Sizes in mm; places as radius/angle from the shaft axis, anticlockwise from above. This part carries the tap changer's spring drive, in 90 °C oil.

It rests on an aluminium ledge, radius 185 to 215, with M8 screws at 198/-84°, 14°, 76°, 154° and 10 mm dowels at 198/45°, 215°. Each lifting bracket adds an M8, 18 clockwise of its screw.

On top:
- centre stud: spigot 39.96; three M8 on radius 28.5, first at 18.4°
- crank sleeve, 125/-114.4°: spigot 49.96; four M6 on radius 37, first at 0°
- M16x1.5 studs: 134/-169.5°, 108/-41.6°
- spring post, 184/118°: foot 76 wide; three M8 on radius 29, 70° either side of outward and inward; 1,000 N pulls post and sleeve together, 109 up
- 12 mm stop pin, 132.3/-26.9°; M5 pointer, 180.4/-11.8°

A 16 mm rod passes through at radius 140 and must stop at 53° and 85°.

300 yearly.

Everything in the drive takes its position from this plate, so it is one flat disc of 12.7 mm S235, 422 mm across. It overlaps the ledge by 26 mm and clears the wall by 4 mm.

The laser cuts the outline, the curved slot and two rough holes of 36 and 46 mm. These are then bored to 40 and 50 mm for the spigots, because gears and crank depend on those centres. The other holes are drilled, and the stop pin's is then reamed to 11.97 mm for a press fit; the M16 threads go right through.

Post and sleeve each load it with 1,000 N x 109 mm = 109 Nm. Across the sleeve's bore, a strip 92 mm wide keeps 30 mm beside bore and screw holes and sees 109,000 / 806 = 135 MPa.

The curved slot is 17 mm wide, 0.5 mm clear on each side of the rod, and its ends are the 32° stops. The dowel hole at 45° is reamed to 10.03 mm and fixes the plate's place. The one at 215° is milled out to a slot 10.03 mm wide and 11 mm long, pointing at the other, and only keeps the plate from turning. Two round holes would jam in hot oil: from 20 to 90 °C the aluminium ledge spreads its pins, 394 mm apart, by 394 x 70 x 0.0000095 = 0.26 mm more than the steel plate spreads its holes, and these would have only 0.03 mm of play. The slot gives its pin 0.5 mm each way, which leaves 0.24 mm for errors in the pins' distance, so plate and ledge needn't be reamed together.

The part in FreeCAD (millimetres):

```python
"""Base plate."""

import FreeCAD as App
import Part
from FreeCAD import Vector
from math import acos, atan2, cos, degrees, radians, sin

Z = Vector(0, 0, 1)


def xy(r, angle):
    return Vector(r * cos(radians(angle)), r * sin(radians(angle)), 0)


def corner(a, b, opposite):
    """The angle between the sides a and b of a triangle."""
    return degrees(acos((a * a + b * b - opposite * opposite) / (2 * a * b)))


def around(count, first=0):
    return [first + 360 / count * k for k in range(count)]


PRESS = 0.03
POLES = around(3, -51)
THROW = 32
ARMS = [pole + THROW / 2 for pole in POLES]
ROD_R = 140
ROD_D = 16
PLATE_R, PLATE_T, PLATE_BOLT_R, PLATE_BOLTS, PLATE_DOWELS = 211, 12.7, 198, [-84, 14, 76, 154], [45, 215]
DOWEL_HOLE, DOWEL_SLOT_L = 10.03, 11
BRACKET_PITCH = 18
MODULE = 3
TEETH = 40
DIAL_MODULE = 2
PINION_TEETH = 36
DIAL_TEETH = 72
INPUT_R, INPUT_AT, CRANK_R, INDEX_SPAN, POST_R, POST_AT = 134, -169.5, 125, 139, 184, 118
DIAL_R = DIAL_MODULE * (PINION_TEETH + DIAL_TEETH) / 2
CRANK_AT = INPUT_AT + corner(INPUT_R, CRANK_R, MODULE * TEETH)
DIAL_AT = CRANK_AT + corner(CRANK_R, DIAL_R, INDEX_SPAN)
INPUT = xy(INPUT_R, INPUT_AT)
CRANK = xy(CRANK_R, CRANK_AT)
DIAL = xy(DIAL_R, DIAL_AT)
TO_DIAL = degrees(atan2(DIAL.y - CRANK.y, DIAL.x - CRANK.x))
STUD_BOLTS = [xy(28.5, a) for a in around(3, DIAL_AT + 60)]
SLEEVE_BOLTS, POST_BOLTS = [xy(37, a) for a in around(4)], [xy(29, a) for a in (-70, 70, 180)]
STOP_R = 39
STOP_D = 12
STOP_SEAT = round(STOP_D - PRESS, 2)
READ_AT = 20
POINTER = DIAL + xy(102, READ_AT)

POST_FOOT = App.Placement(xy(POST_R, POST_AT), App.Rotation(Z, POST_AT))
WHEEL = App.Placement(DIAL, App.Rotation(Z, TO_DIAL + 180))  # x points to the crank sleeve
BRACKETS = [App.Placement(xy(PLATE_BOLT_R, a), App.Rotation(Z, a - 90)) for a in PLATE_BOLTS]


def drilled(points, d, depth):
    return [Part.makeCylinder(d / 2, depth, point - Z * depth) for point in points]


def arc_slot(r, start, end, width, depth):
    """A slot along an arc about the origin, with round ends."""
    half, middle = width / 2, (start + end) / 2
    inner, outer = r - half, r + half
    edges = [
        Part.Arc(xy(outer, start), xy(outer, middle), xy(outer, end)).toShape(),
        Part.Arc(xy(outer, end), xy(r, end) + xy(half, end + 90), xy(inner, end)).toShape(),
        Part.Arc(xy(inner, end), xy(inner, middle), xy(inner, start)).toShape(),
        Part.Arc(xy(inner, start), xy(r, start) + xy(half, start - 90), xy(outer, start)).toShape(),
    ]
    return Part.Face(Part.Wire(edges)).extrude(Z * depth).translated(Z * -depth)


def straight_slot(middle, target, length, width, depth):
    """A slot with round ends that points at a target."""
    along = (target - middle).normalize()
    side = Z.cross(along) * (width / 2)
    reach = along * ((length - width) / 2)
    a, b = middle - reach, middle + reach
    edges = [
        Part.makeLine(a - side, b - side),
        Part.Arc(b - side, middle + along * (length / 2), b + side).toShape(),
        Part.makeLine(b + side, a + side),
        Part.Arc(a + side, middle - along * (length / 2), a - side).toShape(),
    ]
    return Part.Face(Part.Wire(edges)).extrude(Z * depth).translated(Z * -depth)


plate = Part.makeCylinder(PLATE_R, PLATE_T, Vector(0, 0, -PLATE_T))
play = degrees(0.5 / ROD_R)
# its ends stop the rod
cuts = [arc_slot(ROD_R, ARMS[1] - THROW + play, ARMS[1] - play, ROD_D + 1, PLATE_T)]
# the second dowel has a slot, as the aluminium ledge grows more than the plate
round_dowel, slot_dowel = [xy(PLATE_BOLT_R, a) for a in PLATE_DOWELS]
cuts.append(straight_slot(slot_dowel, round_dowel, DOWEL_SLOT_L, DOWEL_HOLE, PLATE_T))

for points, d in (([Vector()], 40), ([CRANK], 50), ([INPUT, DIAL], 16), ([POINTER], 5),
                  ([bracket.Base for bracket in BRACKETS], 9),
                  ([round_dowel], DOWEL_HOLE),
                  ([WHEEL.multVec(Vector(-STOP_R, 0, 0))], STOP_SEAT),
                  ([CRANK + at for at in SLEEVE_BOLTS], 6),
                  (STUD_BOLTS + [POST_FOOT.multVec(at) for at in POST_BOLTS]
                   + [bracket.multVec(Vector(BRACKET_PITCH, 0, 0)) for bracket in BRACKETS], 8)):
    cuts += drilled(points, d, PLATE_T)

result = plate.cut(cuts)
Part.show(result)
```
